- First bone of the index finger in a line-pulled artificial hand. It turns 70° in the palm's fork, and the fingertip segment's fork turns 80° on it.
- Datum: knuckle pivot, forward along the bone. The second pivot is parallel, 28.5 mm forward.
- Palm fork: slot 9.5 mm wide; bearing groove 7.8 mm wide, 12 mm across. Tip fork: 8.7, 7.8 and 11.2 mm.
- Fork cheeks: round about the pivots, radius 11 mm on the palm and 10 mm on the tip segment. Slot floors, where the line's holes open: at the knuckle 60° below the rearward axis; at the second pivot 64° below the forward axis.
- Open stops: at the knuckle 8° above the rearward axis, within 11.1 mm of the pivot; at the second pivot 52° above the forward axis, starting 5.7 mm out.
- A 4.4 × 2 mm rubber strip, its ends held by the fork, crosses each pivot. At rest its middle must be twisted 24° to push the joint open.
- A 0.6 mm line pulls 24 N on the palm side. In each neighbour its hole opens 6.9 mm from the pivot.
- Skin flush with neighbours: radius 10 mm at the knuckle, 9.3 mm at the second pivot.
- Knock: 20 N, 44 mm beyond the second pivot.
- 5 a year.

Both neighbours are forks, so the bone ends in two tongues, 8.8 and 8 mm wide, with 0.35 mm free on each side.

The rubber strip is too soft to carry the line's pull. Collars of 7.4 mm diameter and 1.4 mm length stand on both sides of each tongue and run in the grooves. Less the 0.35 mm gap beside the tongue and a 0.2 mm bevel, 0.85 mm of each bears on the fork. The line crosses each joint once, so its pull puts 24 / (2 × 7.4 × 0.85) = 1.9 MPa on them. The knock loads them more: the knuckle's stop, 8.2 mm out, pushes back with 20 × (28.5 + 44) / 8.2 = 177 N. With the knock's own 20 N that is at most 197 N on the collars, or 15.7 MPa, which ABS takes too.

Each tongue grips the strip over 2.4 mm in a slot turned 24°. Beside the grip, 5 mm bores let the strip twist freely.

A 2 mm channel carries the line, with flared mouths so that it doesn't rub on an edge as the joints bend.

The knock puts 20 × 44 = 880 N mm on the second stop. On a 6.9 mm arm and a face of 8 × 2.4 mm that is about 7 MPa, easy for ABS.

It is filament printed lying on its back, so the layers run along the bone and both tongues stand upright.

The part in build123d (millimetres):

```python
"""Index phalanx."""

import functools
import math
from typing import NamedTuple
from build123d import *

PLAY = 0.35  # between printed faces that move
CHANNEL_D = 2


class Digit(NamedTuple):
    at: tuple  # first pivot, in the palm
    yaw: float
    pitch: float
    roll: float
    length: float  # pivot to pivot
    curl: float  # of the outer segment at rest
    outer: float  # second pivot to the fixed bend
    tip_bend: float
    radii: tuple  # at both pivots and at the fixed bend
    tongues: tuple  # half widths
    cheeks: tuple  # radii of both forks
    tail: float  # radius of the knuckle tongue's end
    room: tuple  # the finger's way in the palm, to the left and to the right
    travel: tuple
    closed: tuple  # both angles with the wrist bent fully
    blocks: tuple  # hinge blocks
    entries: tuple  # side from which each block is pushed in
    tip: str


DIGITS = {
    "Index": Digit((-28.5, 95, 8), 4, 11, 11, 28.5, 28, 22.5, 30, (10, 9.3, 8), (4.4, 4), (11, 10), 10.8, (20, 12.6), (70, 80), (25, 25), ("Long", "Long"), (-1, 1), "Large"),
    "Middle": Digit((-7.5, 100, 10), 6, 10, 11, 30, 30, 24, 30, (8.6, 8.5, 7.6), (4.7, 3.9), (10, 9.2), 11, (11.4, 12), (70, 80), (61.5, 61.5), ("Long", "Medium"), (1, 1), "Large"),
    "Ring": Digit((13.5, 94, 8), 6, 11, 10, 34, 37, 21, 30, (9, 8.4, 6.6), (4.3, 3.6), (10.3, 9.2), 10.9, (10.8, 11.5), (70, 80), (63, 63), ("Long", "Medium"), (1, 1), "Small"),
    "Little": Digit((32.5, 85, 3), 2, 11, 10, 30, 29, 19, 30, (8.2, 7.3, 6.2), (4.2, 3.1), (10.3, 8), 10.8, (9.4, 20), (70, 80), (68.5, 68.5), ("Medium", "Short"), (1, 1), "Small"),
    "Thumb": Digit((-52.5, 53.5, -15), 8, 40, -108, 33, -15, 11.5, 14, (10.3, 9.8, 8.6), (3.8, 4), (13.3, 10.8), 14, (13, 13), (50, 60), (12, 12), ("Long", "Medium"), (-1, -1), "Large"),
}
HUB_R, LINE_ARM, FUNNEL_D = 5.3, 6.9, 2.8
COLLAR_D = 7.4
COLLAR_L = 1.4
GROOVE_ANGLE = 60
TAIL_ANGLE, NOSE_ANGLE, KNUCKLE_CHIN = 172, 128, 50  # the tongues' stop faces, from the phalanx's axis
CREST, TAIL_BEVEL, NOSE_GAP = 0.035, (3, 18), (1.2, 20)  # bevels: where they start, and their angle
STOP_LAND = 1.2  # the least that its bevel leaves of the far stop face
BLOCK_W = 4.4
BLOCK_T = 2
BLOCK_GRIP, BLOCK_RELIEF_D = 2.4, 5
SEAT_W = BLOCK_W + 0.2
SEAT_T = BLOCK_T + 0.1
SEAT_LEAD = 0.5
BLOCK_TWIST = 24  # the tongue's seat is turned against the fork's, so that the block holds the joint on its open stop
TIPS = {"Large": (7.3, 17), "Small": (5.9, 15)}  # radius, length
TIP_STUB = 4.5
BASE = (Align.CENTER, Align.CENTER, Align.MIN)


def polar(r, angle, centre=(0, 0)):
    return (centre[0] + r * math.cos(math.radians(angle)), centre[1] + r * math.sin(math.radians(angle)))


def point(place, *at):
    return (place * Pos(*at)).position


def faired(rows, y):
    """The row at y, on smooth curves through the rows that never overshoot them."""
    rates = [[(v - u) / (b[0] - a[0]) for u, v in zip(a, b)] for a, b in zip(rows, rows[1:])]
    slopes = [rates[0], *([2 * p * q / (p + q) if p * q > 0 else 0 for p, q in zip(a, b)] for a, b in zip(rates, rates[1:])), rates[-1]]
    k = min(max(sum(r[0] <= y for r in rows) - 1, 0), len(rows) - 2)
    h = rows[k + 1][0] - rows[k][0]
    t = (y - rows[k][0]) / h
    return [(1 + 2 * t) * (1 - t) ** 2 * a + t * (1 - t) ** 2 * h * p + t * t * (3 - 2 * t) * b + t * t * (t - 1) * h * q
            for a, b, p, q in zip(rows[k], rows[k + 1], slopes[k], slopes[k + 1])][1:]


def sector(r, start, end):
    with BuildSketch() as sketch:
        with BuildLine():
            ThreePointArc(polar(r, start), polar(r, (start + end) / 2), polar(r, end))
            Polyline(polar(r, end), (0, 0), polar(r, start))
        make_face()
    return sketch.sketch


def across(sketch, start, end):
    """A side view (y, z) drawn out from one x to another."""
    return Compound([Solid.extrude(face, (end - start, 0, 0)) for face in (Plane.YZ.offset(start) * sketch).faces()])


def rod(a, b, d, past=0.0):
    a, b = Vector(a), Vector(b)
    along = (b - a).normalized()
    return Solid.make_cylinder(d / 2, (b - a).length + 2 * past, Plane(a - along * past, z_dir=along))


def outer_place(d):
    return Pos(0, d.length, 0) * Rot(-d.curl, 0, 0)


def tip_place(d):
    return Pos(0, d.outer, 0) * Rot(-d.tip_bend, 0, 0) * Pos(0, TIP_STUB, 0)


class Hinge(NamedTuple):
    """A tongue in a fork. In its own place Y points into the phalanx, and angles count from there toward the back."""
    place: Location
    radius: float
    tongue: float
    cheek: float
    chin: float
    back: float
    tail: float
    travel: float
    block: str
    entry: int

    @property
    def groove(self):
        return GROOVE_ANGLE - self.chin - self.travel


def hinges(d):
    second = Pos(0, d.length, 0) * Rot(-d.curl / 2, 0, 0) * Rot(0, 0, 180)
    return (Hinge(Location(), d.radii[0], d.tongues[0], d.cheeks[0], KNUCKLE_CHIN, TAIL_ANGLE, d.tail, d.travel[0], d.blocks[0], d.entries[0]),
            Hinge(second, d.radii[1], d.tongues[1], d.cheeks[1], 90 - d.travel[1] / 2, NOSE_ANGLE - d.curl / 2, 20, d.travel[1], d.blocks[1], -d.entries[1]))


def mouths(h):
    """Where the line leaves the phalanx and where it enters the fork."""
    return [point(h.place, 0, *polar(LINE_ARM, angle)) for angle in (-h.chin, -h.chin - h.travel)]


def seat(width, *steps):
    """A slot along X for a hinge block; each step is a place and how far the slot is opened there, above and below."""
    upper = [(x, SEAT_T / 2 + opened) for x, opened in steps]
    outline = Wire.make_polygon([(x, -width / 2, z) for x, z in [*upper, *((x, -z) for x, z in upper[::-1])]])
    return Solid.extrude(Face(outline), (0, width, 0))


def tongue_cuts(h):
    """What is taken off the finger's skin to leave a tongue, in the hinge's place."""
    with BuildSketch() as end:
        add(sector(60, h.back, 360 - h.chin))
        add(sector(60, 90, h.back + 1))
        add(sector(h.tail, 89, h.back), mode=Mode.SUBTRACT)
        Circle(HUB_R, mode=Mode.SUBTRACT)
    with BuildSketch() as shoulder:
        Circle(h.cheek + PLAY)
        add(sector(30, 91, 265))
    cuts = [across(end.sketch, -20, 20), across(shoulder.sketch, h.tongue, 20), across(shoulder.sketch, -20, -h.tongue)]
    funnel = Pos(mouths(h)[0]) * Rot(90, 0, 0) * Solid.make_sphere(FUNNEL_D / 2)
    return rod(*mouths(h), CHANNEL_D).fuse(funnel, *(h.place * cut for cut in cuts))


def collars(h):
    half = h.tongue + COLLAR_L
    with BuildPart() as part:
        Cylinder(COLLAR_D / 2, 2 * half, rotation=(0, 90, 0))
        chamfer(part.edges().filter_by(GeomType.CIRCLE), 0.2)
    return h.place * part.part


def tongue_seat(h):
    """The tongue grips the block's middle between two funnels; on both sides the block twists freely in a bore."""
    grip, free = BLOCK_GRIP / 2, BLOCK_GRIP / 2 + SEAT_LEAD
    slot = Rot(-BLOCK_TWIST, 0, 0) * seat(SEAT_W, (-free - 0.1, SEAT_LEAD), (-grip, 0), (grip, 0), (free + 0.1, SEAT_LEAD))
    return h.place * slot.fuse(*(rod((side * free, 0, 0), (side * 9, 0, 0), BLOCK_RELIEF_D) for side in (-1, 1)))


def ring(place, wide, high=None, crest=0.0):
    """An oval section square to the place's Y; a crest flattens both sides of its top."""
    turns = [(math.radians(30 * k), 1 - crest * (k in (5, 7))) for k in range(12)]
    points = [point(place, f * wide * math.sin(t), 0, -f * (high or wide) * math.cos(t)) for t, f in turns]
    return Wire([Edge.make_spline(points, periodic=True, parameters=list(range(13)))])


@functools.cache
def digit_skin(name):
    """One skin from the knuckle to the soft tip; phalanx and outer segment are cut from it."""
    d = DIGITS[name]
    first, second, last = d.radii
    bend, end = d.length + d.outer, d.length + d.outer + TIP_STUB
    # Along the finger: radius, and how far the section is tipped
    rows = [(-14, first, 0), (2, first, 0), (d.length - 11, (first + 3 * second) / 4, 0), (d.length, second, d.curl / 2),
            (d.length + 0.45 * d.outer, 0.6 * second + 0.4 * last, d.curl), (bend - 1, last, d.curl + 0.5 * d.tip_bend), (end, TIPS[d.tip][0], d.curl + d.tip_bend)]
    sections = []
    for s in (-14 + (end + 14) * k / 11 for k in range(12)):
        radius, tipped = faired(rows, s)
        frame, along = (Location(), s) if s < d.length else (outer_place(d), s - d.length) if s < bend else (outer_place(d) * tip_place(d), s - end)
        sections.append(ring(Pos(point(frame, 0, along, 0)) * Rot(-tipped, 0, 0), radius, crest=CREST * min(max(1.3 - s / d.length, 0) * 3, 1)))
    return Solid.make_loft(sections)


name = "Index"

d = DIGITS[name]
first, second = hinges(d)
top = d.radii[0]
with BuildPart() as part:
    add(digit_skin(name))
    add(tongue_cuts(second), mode=Mode.SUBTRACT)
    add(tongue_cuts(first), mode=Mode.SUBTRACT)
    # Bevel on the knuckle, and a gap on top of the far stop face that can't pinch
    with Locations(Pos(0, -TAIL_BEVEL[0], top) * Rot(TAIL_BEVEL[1], 0, 0)):
        Box(20, 30, 10, align=BASE, mode=Mode.SUBTRACT)
    gap_from = max(second.radius - NOSE_GAP[0], HUB_R + PLAY + STOP_LAND)
    with Locations(second.place * Rot(second.back, 0, 0) * Pos(0, gap_from, 0) * Rot(-NOSE_GAP[1], 0, 0)):
        Box(20, 6, 3, align=(Align.CENTER, Align.MIN, Align.MIN), mode=Mode.SUBTRACT)
    add(rod(mouths(first)[0], mouths(second)[0], CHANNEL_D), mode=Mode.SUBTRACT)
    add([collars(first), collars(second)])
    add([tongue_seat(first), tongue_seat(second)], mode=Mode.SUBTRACT)

result = part.part
```
